Your part holds a hollow float away from a pool cleaner's tube, and closes the float's neck watertight.

Origin: the lower end of a 31 mm long seat on the tube; x points away from the tube, z along it. On the seat stands a tenon 4 mm thick and 8 mm high, from z 5.6 to 25.4. At each end of the seat is a ledge 1.6 mm deep that overhangs by 1.3 mm, its edge 2.3 mm inside the seat's end. Below the ledges, the tube's surface is 4 mm away at z 0 and 7 mm at z 31.

The float is a 42 mm PP ball centred at x 80.6, z −8. Its neck points back at the seat, 25.5° from −x toward +z, and ends 21.3 mm from the centre: 17 mm outside, 15 mm inside, 3 mm deep. It lifts with 0.33 N. Laid on its side, the cleaner puts 15 N sideways on the ball. The owner should be able to unclip it. 50,000 a year, in sun and chlorine.

Lift is tiny; the 15 N sideways decide the section. I use an I-section 7 mm wide, with a 3 mm web and 2.4 mm edges, in PP so that it welds to the ball. It must be a UV-stabilised grade, as plain PP turns brittle in the sun.

A socket with 2.4 mm walls takes the tenon and the bending. At each edge a finger up to 2 mm thick snaps under a ledge with a 0.8 mm hook. It bends over about 15.6 mm, so the strain is 1.5 × 2 × 0.8 / 15.6² = 1%. A 1.4 mm slit gives it room, and a nail can lift it.

The slits are also the weak place. At their ends only the web and three tapering ribs carry the load: about 15 × 67 / 36 = 28 MPa, close to PP's yield. This must be tested, and the arm is no handle.

At the far end, a 15 mm plug with a flange is welded into the neck and seals it. The mould splits through the web, with one slide each for socket and plug.

The model, in CadQuery:

```python
"""Float arm. Built from its foot, x away from the tube."""

import math
import cadquery as cq

DRAFT = 0.6
SLOPE = math.tan(math.radians(DRAFT))
BALL_AT = (113.6, 218)
BALL_TILT = 25.5
BALL_NECK_L = 21.3
ARM_W, ARM_WEB, ARM_EDGE, STOPPER_R, STOPPER_T = 7, 3, 2.4, 9.6, 1.8
ARM_UPPER, ARM_LOWER = (68, 251.4), (62, 224.9)
FOOT_U, FOOT_S, FOOT_L, FOOT_WALL = 33, 226, 31, 2.4
FINGER_T, FINGER_L, FINGER_SLIT, FINGER_HOOK = 2, 14, 1.4, 0.8  # each edge of the arm ends in a spring finger, which a nail lifts
TENON_T, TENON_H, TENON_END, TENON_FIT, LEDGE_T = 4, 8, 5.6, 0.1, 1.6
PLUG_D, PLUG_L = 15, 3  # the neck is reamed to it


def drafted(profile, depth, taper):
    """A profile on XZ extruded both ways, with sharp corners; it narrows outwards if taper is positive."""
    wire = profile.val()
    end = wire.offset2D(-depth * math.tan(math.radians(taper)), "intersection")[0]
    half = cq.Workplane(obj=cq.Solid.makeLoft([wire, end.translate(cq.Vector(0, depth, 0))]))
    return half.union(half.mirror("XZ"))


def tenon_blank(corners, grow=0):
    """A plate of the tenon's tapering thickness, from the (x, z) corners of its lower half; x points away from the tube."""
    half = lambda x: TENON_T / 2 + grow - x * SLOPE
    wedge = (
        cq.Workplane("XY")
        .polyline([(-50, -half(-50)), (20, -half(20)), (20, half(20)), (-50, half(-50))])
        .close()
        .extrude(FOOT_L)
    )
    return (
        cq.Workplane("XZ")
        .polyline(corners + [(x, FOOT_L - z) for x, z in reversed(corners)])
        .close()
        .extrude(TENON_T, both=True)
        .intersect(wedge)
    )


def socket(depth=9):
    """The room for the tenon in the arm's foot."""
    end, neck = TENON_END - TENON_FIT, FINGER_T + FINGER_SLIT - 0.1
    return tenon_blank([(-depth, neck), (0, neck), (0, end - 0.5), (0.5, end), (TENON_H + 0.3, end + 0.1)], TENON_FIT)


ball = cq.Location((BALL_AT[0] - FOOT_U, 0, BALL_AT[1] - FOOT_S), (0, 1, 0), BALL_TILT - 90)
side, roof, inner = TENON_T / 2 + TENON_FIT + FOOT_WALL, TENON_H + FOOT_WALL + 0.3, FINGER_T + FINGER_SLIT
at = lambda across: (ball * cq.Location((across, 0, BALL_NECK_L + 1))).toTuple()[0][::2]
own = lambda point: (point[0] - FOOT_U, point[1] - FOOT_S)

blade = (
    cq.Workplane("XZ")
    .moveTo(4, FOOT_L)
    .threePointArc(own(ARM_UPPER), at(STOPPER_R - 0.8))
    .lineTo(*at(0.8 - STOPPER_R))
    .threePointArc(own(ARM_LOWER), (4, 0))
    .lineTo(-9, 0)
    .lineTo(-9, FOOT_L)
    .close()
)
arm = drafted(blade, ARM_W / 2, 1.5)
panel = blade.offset2D(-ARM_EDGE, "intersection").extrude(ARM_W).translate((0, -ARM_WEB / 2, 0))

# it is welded into the ball's neck, and seals it
plug = PLUG_D / 2 + 0.04
stopper = (
    cq.Workplane("XZ", origin=(0, 0, BALL_NECK_L))
    .polyline([(0, 0), (plug - 3.3, 0), (plug - 1.5, -PLUG_L), (plug - 0.5, -PLUG_L), (plug, 0.6 - PLUG_L), (plug, 0), (STOPPER_R - 0.3, 0), (STOPPER_R, 0.3),
               (STOPPER_R, STOPPER_T - 0.4), (0, STOPPER_T + 0.5)])
    .close()
    .revolve(360, (0, 0, 0), (0, 1, 0))
)

barrel_ends = (
    cq.Workplane("YZ")
    .polyline([(0, inner), (8, inner + 0.15), (8, FOOT_L - inner - 0.15), (0, FOOT_L - inner), (-8, FOOT_L - inner - 0.15), (-8, inner + 0.15)])
    .close()
    .extrude(15, both=True)
)
barrel = (
    cq.Workplane("XY", origin=(0, 0, inner))
    .polyline([(roof + 0.1, 0), (roof, side), (-9, side), (-9, -side), (roof, -side)])
    .close()
    .extrude(FOOT_L - 2 * inner)
    .edges("|Z")
    .edges(">>X[1]")
    .fillet(side - 1)
    .intersect(barrel_ends)
)

arm = arm.cut(panel).cut(panel.mirror("XZ"))

# the slits that free the fingers, and leave a hook with a lead-in on each
slit = [(FINGER_L, FINGER_T), (FINGER_L, inner), (-10, inner), (-10, FINGER_T - 0.5), (-4.2, FINGER_T - 0.5), (-LEDGE_T - 0.5, FINGER_T + FINGER_HOOK + 0.3),
        (-LEDGE_T - 0.05, FINGER_T + FINGER_HOOK + 0.3), (-LEDGE_T - 0.05, FINGER_T)]
for points in (slit, [(x, FOOT_L - z) for x, z in reversed(slit)]):
    arm = arm.cut(drafted(cq.Workplane("XZ").polyline(points).close(), ARM_W, -1))

arm = arm.union(barrel).union(cq.Workplane(obj=stopper.val().moved(ball)))
for z in (inner + 2, FOOT_L / 2, FOOT_L - inner - 2.5):
    rib = (
        cq.Workplane("XY", origin=(0, 0, z))
        .polyline([(roof - 4, 0.2 - side), (roof + 9, -1.2), (roof + 9, 1.2), (roof - 4, side - 0.2)])
        .close()
        .extrude(0.7, both=True)
    )
    arm = arm.union(rib)
arm = arm.cut(socket())

# its foot follows the slope of the tube's surface
tube = cq.Workplane("XZ").polyline([(-3.6, -1), (-6.7, FOOT_L + 1), (-12, FOOT_L + 1), (-12, -1)]).close()
arm = arm.cut(drafted(tube, 10, -1))

result = arm
```
